- Holds one end screw of a side cover, inside the end of a slide module.
- Datum: inner face of the end plate, and machine bed level.
- End plate: steel, 4 mm thick, with a slot 3.2 x 14.2 centred at height 48. A motor may seat on its outer face, so nothing may stand proud there.
- Cover screw: M5, 8.5 mm from the plate at height 48. Its nut is steel, 10 across flats, with a 7 mm pilot.
- Carriage: its plates run at height 61 and above, and stop short of this piece.
- Motor screws: M4, at heights 18.4 and 65.6.
- Hex keys pass sideways to a coupling, 13 mm from the plate: a 1.5 mm key at height 42 and a 2 mm key at 35.7.
- Load: the cover's weight and the screw's clamping only.
- 800 a year, dry indoor use.

The load is slight, so the shape comes from what passes by. A flat piece of 3 mm S235 fits the slot and welds to both plate and nut; laser cutting gives the whole outline.

It reaches 17 mm from the plate and spans heights 39 to 60. That keeps it 1 mm lower than the carriage's plates and between the motor's screws. The lower key passes beneath it. The upper key, at 13 mm and height 42, would strike a square corner, so the lower free corner is cut off at 45° by 9.5 mm. The cut edge passes 1.8 mm from that key's centre.

One tab, 14 mm high and 3.5 long, enters the 4 mm plate and ends 0.5 mm below its outer face. The weld goes on the inside. A 7 mm hole takes the nut's pilot.

The model, in CadQuery:

```python
"""End cheek."""

import cadquery as cq

PLATE_T, SHEET_T = 4, 3
TAB_L = PLATE_T - 0.5  # no tab stands proud under the motor's flange, even in thin plate
CHEEK_TAB, CHEEK_TAB_Z = 14, 48
CHEEK_Z, CHEEK_L, CHEEK_H = 39, 17, 21  # between the motor's screws, and lower than the carriage's plates
CHEEK_RELIEF = 9.5  # lets a straight key pass to the coupling's motor hub
COVER_SCREW_X = 12.5
WELD_NUT_HOLE = 7
CHEEK_POINT = (COVER_SCREW_X - PLATE_T, CHEEK_TAB_Z)

tab = cq.Workplane("XY", origin=(-TAB_L / 2, CHEEK_TAB_Z, 0)).box(
    TAB_L, CHEEK_TAB, SHEET_T, centered=(True, True, False)
)

cheek = (
    cq.Workplane("XY", origin=(0, CHEEK_Z, 0))
    .box(CHEEK_L, CHEEK_H, SHEET_T, centered=False)
    .faces(">X")
    .edges("<Y")
    .chamfer(CHEEK_RELIEF)
    .union(tab)
    .faces(">Z")
    .workplane(origin=(0, 0, 0))
    .pushPoints([CHEEK_POINT])
    .hole(WELD_NUT_HOLE)
)

result = cheek
```
